- Plain bearing for a chain sprocket that normally turns with its hub and slips round it only in an overload.
- Inside: a 95.25 mm barrel, rising from a flange with a 3 mm fillet. The flange face is the datum.
- Outside: a sprocket bore of 104.9 mm, from 4.76 to 22.36 mm. Friction facings with 105.2 mm bores lie directly below and above it, and must be centred too.
- Above: a clamping plate at 27.1 mm. It comes down as the facings wear, and must not touch the bushing before 2.5 mm has gone.
- Radial load 13.8 kN; slip at 60 rpm for about 2 s.
- Oil would ruin the facings, and dust gets in.
- Yearly need: 3,000.

The length follows from the wear allowance: 27.1 less 2.5 gives 24.6 mm. That still reaches 2.2 mm into the upper facing, enough to centre it.

At 104.8 mm outside and 95.35 mm inside, it has 0.1 mm of play on both diameters. The 13.8 kN spreads over the sprocket bore at about 8 MPa, for seconds at a time. That suits sintered steel with a dry film, where an oiled bronze would foul the facings.

A plain ring with a 4.7 mm wall presses well from powder, and 3,000 a year can carry the die. Both running faces are ground before coating. The inner edges have 3 mm chamfers to clear the hub's fillet. They are the same at both ends, so the ring cannot be fitted wrong way up.

CAD program (build123d, mm):

```python
"""Bushing."""

from build123d import *

EDGE = 0.5
BARREL_D = 3.75 * IN
FLANGE_R = 3
SPROCKET_BORE = 104.9
PLAY = 0.1
BUSH_D, BUSH_BORE, BUSH_L = SPROCKET_BORE - PLAY, BARREL_D + PLAY, 24.6

with BuildPart() as bushing:
    with BuildSketch(Plane.XZ) as section:
        with Locations((BUSH_BORE / 2, 0)):
            Rectangle((BUSH_D - BUSH_BORE) / 2, BUSH_L, align=Align.MIN)
        chamfer(section.vertices().group_by(Axis.X)[0], FLANGE_R)  # clears the hub's fillet either way up
        chamfer(section.vertices().group_by(Axis.X)[-1], EDGE / 2)
    revolve()

result = bushing.part
```
